A lunch carrier is held shut by a member that hinges on one side of the stack, crosses the lid and is pulled down on the other side. It also carries the grip. Distances are from the hinge axis.

1. Hinge: a rolled eye, 6.4 mm bore and 14.3 mm wide.
2. Lid handle: 9 mm wide, 9.2 mm high and 52 mm long, centred at 75.5 mm. It must pass through the member.
3. Grip: two brackets clasp the member at 34 to 46.5 mm and at 104.5 to 117 mm, and press on the lid below. When the carrier is lifted, 75 N hangs from the grip, midway between them.
4. Latch: a wire loop, 22.8 mm wide inside at its bar, is laid over the far end at about 145 mm and pulls down with 45 N. It must not slip off.
5. The stack's height varies by 0.5 mm either way, and the clamp must not be lost.

Washed at 70 °C; 100,000 a year.

The member has to pass a handle, turn in an eye and give like a spring, so I make it a long closed loop of wire. The side wires stand 18.4 mm apart on centres. That leaves 15.9 mm inside, clear of the 14.3 mm eye and the 9 mm handle, and 20.9 mm outside, which enters the latch loop.

The far end turns up at 55° into a nose 11 mm long, and the loop's bar sits in the crook behind it.

The worst bending is beyond the last bracket: 45 N × 28.5 mm on two 2.5 mm wires is 1,283 / 3.07 = 418 MPa. That calls for 301 spring wire, and its bow takes up the variation in the stack. Lifting bends it no harder: the load takes the brackets' pressure off the lid, and the hinge's share, 75 N × 70 / 145.5 = 36 N, acts 34 mm from the first bracket and makes 1,224 N·mm.

A wire former bends it from one length, with inside radii of at least 3.75 mm, 1.5 diameters. The wire's ends meet inside the eye with a 0.5 mm gap, so no weld is needed.

The part in OpenSCAD (millimetres):

```openscad
// Bridge.

$fn = 96;

WIRE_D = 2.5;
BRIDGE_L = 145.5;
BRIDGE_Y = 9.2;
WIRE_R = 5;  // spring wire bends round 1.5 diameters
WIRE_GAP = 0.5;  // the wire's ends meet inside the eye
NOSE_L = 11;
NOSE_ANGLE = 55;
NOSE_R = 6.5;

function both_sides(corners) = concat(
    corners,
    [for (i = [len(corners) - 1 : -1 : 0]) [corners[i].x, -corners[i].y, corners[i].z]]
);

function unit(v) = v / norm(v);

// Points of a rounded corner, each with the direction of the wire there.
function bend(before, corner, after, r) =
    let (
        u = unit(before - corner),
        v = unit(after - corner),
        half = acos(u * v) / 2,
        centre = corner + unit(u + v) * r / sin(half),
        arc_start = corner + u * r / tan(half),
        e = unit(arc_start - centre),
        turn = 180 - 2 * half,
        steps = ceil($fn * turn / 360)
    )
    [for (i = [0 : steps])
        let (a = turn * i / steps)
        [centre + r * (e * cos(a) - u * sin(a)), -u * cos(a) - e * sin(a)]];

// A polyline in space with its inner corners rounded.
function bent_wire(corners, radii) =
    let (last = len(corners) - 1)
    concat(
        [[corners[0], unit(corners[1] - corners[0])]],
        [for (i = [1 : last - 1])
            each bend(corners[i - 1], corners[i], corners[i + 1], radii[i - 1])],
        [[corners[last], unit(corners[last] - corners[last - 1])]]
    );

// The part of n that is square to the direction t.
function square_to(n, t) = unit(n - (n * t) * t);

// Round wire along a path that starts square to the x axis.
module wire(path, d) {
    sides = $fn;
    count = len(path);
    normals = [for (i = 0, n = [1, 0, 0];
                    i < count;
                    i = i + 1, n = i < count ? square_to(n, path[i][1]) : n) n];

    points = [for (i = [0 : count - 1])
        let (n = normals[i], b = cross(path[i][1], n))
        for (j = [0 : sides - 1])
            let (a = 360 * j / sides)
            path[i][0] + d / 2 * (n * cos(a) + b * sin(a))];

    skin = [for (i = [0 : count - 2], j = [0 : sides - 1])
        let (p = i * sides + j, q = i * sides + (j + 1) % sides)
        each [[p, p + sides, q + sides], [p, q + sides, q]]];

    ends = [
        [for (j = [0 : sides - 1]) j],
        [for (j = [sides - 1 : -1 : 0]) (count - 1) * sides + j]
    ];

    polyhedron(points = points, faces = concat(skin, ends), convexity = 6);
}

BRIDGE = both_sides([
    [0, WIRE_GAP / 2, 0],
    [0, BRIDGE_Y, 0],
    [BRIDGE_L, BRIDGE_Y, 0],
    [BRIDGE_L + NOSE_L * cos(NOSE_ANGLE), BRIDGE_Y, NOSE_L * sin(NOSE_ANGLE)]
]);
BRIDGE_RADII = [WIRE_R, WIRE_R, NOSE_R, NOSE_R, WIRE_R, WIRE_R];

wire(bent_wire(BRIDGE, BRIDGE_RADII), WIRE_D);
```
